- One half of a clamp that joins a cross tube to a leg of a multicopter's landing gear. The opposing half will be made to match it.
- The leg is 16 mm in diameter. The cross tube is 14 mm, butts against it, and stands 14.1 degrees off square to it. Both axes lie in one plane, where the halves meet.
- The tubes may not be drilled.
- In a hard landing the legs spread and pull on the cross tube with about 100 N.
- Field use: mud, sun, pesticide, 0 to 40 °C. The depot must be able to open it with hand tools.
- 1,600 a year.

The joint must grip by friction alone, so I want long, close contact and screws near the tubes. The half is a 3 mm shell round both tubes, 36 mm long on the leg and reaching 34 mm from the leg's axis along the cross tube, with bores of the tubes' own diameters. It stops 0.3 mm short of the common plane, so two halves leave a 0.6 mm gap and the screws squeeze the tubes.

Three 3 mm thick ears have 3.4 mm holes for M3 screws. Two sit in the corners between leg and cross tube, where each clamps both. The third closes the back of the leg.

At 1,600 a year a mould pays, and glass-filled nylon is stiff enough to hold the squeeze. Everything opens toward the parting plane, and the shell's ends slope by 5 degrees, so it leaves a simple two-part mould. Because of the 14 degree lean, this half can't be turned over to serve as its own partner; the opposite side needs the mirrored shape.

The part in build123d (millimetres):

```python
"""Tee half B."""

import math
from build123d import *

CLEAR = {3: 3.4, 4: 4.5, 5: 5.5, 6: 6.6, 8: 9}  # ISO 273 medium
LEG_D = 16
SKID_SLEEVE_D = 24
SKID_X, SKID_Y, SKID_Z = 237, 287, SKID_SLEEVE_D / 2
HIP, HIP_Z = 192, 388
LEG_END_R = 182
CROSS_D = 14
TEE_WALL, TEE_RUN, TEE_BRANCH, TEE_SPLIT = 3, 36, 34, 0.3
TEE_EAR_D = 10


def tan(angle):
    return math.tan(math.radians(angle))


def polar(radius, angle, side=0):
    """The place at that radius along a ray, and so far to the left of it."""
    c, s = math.cos(math.radians(angle)), math.sin(math.radians(angle))
    return (radius * c - side * s, radius * s + side * c)


def ear(start, end, width):
    """Adds a round-ended strip between two centres to the open sketch."""
    start, end = Vector(start), Vector(end)
    with Locations((start + end) / 2):
        SlotCenterToCenter((end - start).length, width, math.degrees(math.atan2(end.Y - start.Y, end.X - start.X)))


LEG_END = LEG_END_R / math.sqrt(2)
LOOP_HALF = [(LEG_END, -LEG_END, HIP_Z), (HIP, -HIP, HIP_Z), (SKID_X, -SKID_Y, SKID_Z)]
LEG_UP = (Vector(LOOP_HALF[1]) - Vector(LOOP_HALF[2])).normalized()
TEE_ANGLE = math.degrees(math.asin(LEG_UP.Y))  # of the branch, from square to the leg
TEE_EAR_X = LEG_D / 2 + TEE_WALL + 4
TEE_EARS = [(-TEE_EAR_X, 0)] + [(TEE_EAR_X, TEE_EAR_X * tan(TEE_ANGLE) + s * (CROSS_D / 2 + TEE_WALL + 4) / math.cos(math.radians(TEE_ANGLE))) for s in (-1, 1)]


def tee_pipes(wall, longer=0):
    """The run along y and the branch, so much larger than the tubes, with drafted ends."""
    with BuildPart() as pipes:
        for angle, diameter, length in ((90, LEG_D, TEE_RUN / 2), (270, LEG_D, TEE_RUN / 2), (TEE_ANGLE, CROSS_D, TEE_BRANCH)):
            with BuildPart():
                with BuildSketch(Plane((0, 0, 0), x_dir=(0, 0, -1), z_dir=(*polar(1, angle), 0))):
                    Circle(diameter / 2 + wall)
                extrude(amount=length + longer + 1)
                split(bisect_by=Plane((*polar(length + longer, angle), 0), z_dir=(*polar(-1, angle), -tan(5))))
    return pipes.part


def make_tee_half_a():
    """Half of a tee clamp; z = 0 holds both tubes' axes."""
    with BuildPart() as half:
        add(tee_pipes(TEE_WALL))
        split(bisect_by=Plane.XY.offset(TEE_SPLIT))
        with BuildSketch(Plane.XY.offset(TEE_SPLIT)):
            for x, y in TEE_EARS:
                ear((0, 0), (x, y), TEE_EAR_D)
        extrude(amount=TEE_WALL)
        add(tee_pipes(0, 1), mode=Mode.SUBTRACT)
        with Locations(*TEE_EARS):
            Hole(CLEAR[3] / 2)
    return half.part


with BuildPart() as half:
    mirror(make_tee_half_a(), Plane.XY)

result = half.part
```
